In a microscope that focuses by moving only its objective, this carriage joins the objective's adapter to two crossed-roller ways and to the lifting arm, over 8 mm of vertical travel. Taking the optical axis and the adapter's seat as origin, with x rearward, the adapter screws in from below with M25 × 0.75; the ways, 45 mm long and 6 × 5.5 mm in section, stand from z 4 to 49 with their front faces at x 25 and inner sides at y ±7, and have M3 threads at y ±9.5, z 11.5, 26.5 and 41.5; the arm meets the carriage at x 31 with M3 threads at y ±3.3, z 10.5. A fixed lens tube stands on the axis, 19 mm in diameter from z 7 and 24 mm above z 18, and a fixed clamp at z 58 limits the top while the carriage rises 8.2 mm; contact forces stay below 9 N, and 150 are needed a year.

Focus quality depends on the objective's thread staying parallel to the ways, so nose, plate and way seats are one piece of 6061. Milling suits the volume, and black anodising keeps reflections down.

The plate is 7 mm thick, from x 18 to 25, and 32 mm wide. Its front face stays 6 mm from the lens tube, so 3 mm screw heads pass freely. Behind it a tongue 14 mm wide fits between the ways, locates them sideways and reaches x 31, where the arm is screwed on through it.

The top is at z 49. Raised by 8.2 mm it reaches 57.2, leaving 0.8 mm below the clamp.

The nose is 7 mm thick and has nine turns of M25 thread, about six of which hold the adapter, with 3.5 mm of metal round it at the front. Loads of 9 N at 25 mm reach are small; the thickness serves stiffness and thread length, not strength.

The model, in CadQuery:

```python
"""Focus carriage. The adapter's seat, z 0 in the brief, is at z 139 here; x and y are the same."""

import cadquery as cq


def grid(xs, ys):
    return [(x, y) for x in xs for y in ys]


def both(value, about=0):
    return about - value, about + value


CLEAR = {2: 2.4, 2.5: 2.9, 3: 3.4, 4: 4.5, 5: 5.5}
WAY_L, WAY_W, WAY_H, WAY_Y, WAY_HOLES, WAY_HOLE_Y = 45, 5.5, 6, 13, (-15, 0, 15), 3.5  # VR2-45
MOVING_WAY_Z = 165.5
NOSE_Z, NOSE_R, CARRIAGE_X, CARRIAGE_TOP = (139, 146), 16, (18, 25), MOVING_WAY_Z + WAY_L / 2
NUT_ARM_SCREWS = grid(both(3.3), (149.5,))
NOSEPIECE_THREAD = 25


def block(x, y, z):
    return cq.Workplane("XY", origin=(x[0], y[0], z[0])).box(
        x[1] - x[0], y[1] - y[0], z[1] - z[0], centered=False
    )


MOVING_WAY_SCREWS = grid(both(WAY_Y - WAY_HOLE_Y), [MOVING_WAY_Z + z for z in WAY_HOLES])
TONGUE_X = CARRIAGE_X[1] + WAY_H

nosepiece_bore = (
    cq.Workplane("XY", origin=(0, 0, NOSE_Z[0]))
    .circle(NOSEPIECE_THREAD / 2)
    .extrude(NOSE_Z[1] - NOSE_Z[0])
)
screw_holes = (
    cq.Workplane("YZ", origin=(CARRIAGE_X[0], 0, 0))
    .pushPoints(MOVING_WAY_SCREWS + NUT_ARM_SCREWS)
    .circle(CLEAR[3] / 2)
    .extrude(TONGUE_X - CARRIAGE_X[0])
)

result = (
    cq.Workplane("XY", origin=(0, 0, NOSE_Z[0]))
    .circle(NOSE_R)
    .extrude(NOSE_Z[1] - NOSE_Z[0])
    .union(block((0, CARRIAGE_X[1]), both(NOSE_R), NOSE_Z))
    .union(block(CARRIAGE_X, both(NOSE_R), (NOSE_Z[0], CARRIAGE_TOP)))
    .union(block((CARRIAGE_X[1], TONGUE_X), both(WAY_Y - 0.5 - WAY_W), (NOSE_Z[0], CARRIAGE_TOP)))
    .cut(nosepiece_bore)
    .cut(screw_holes)
)
```
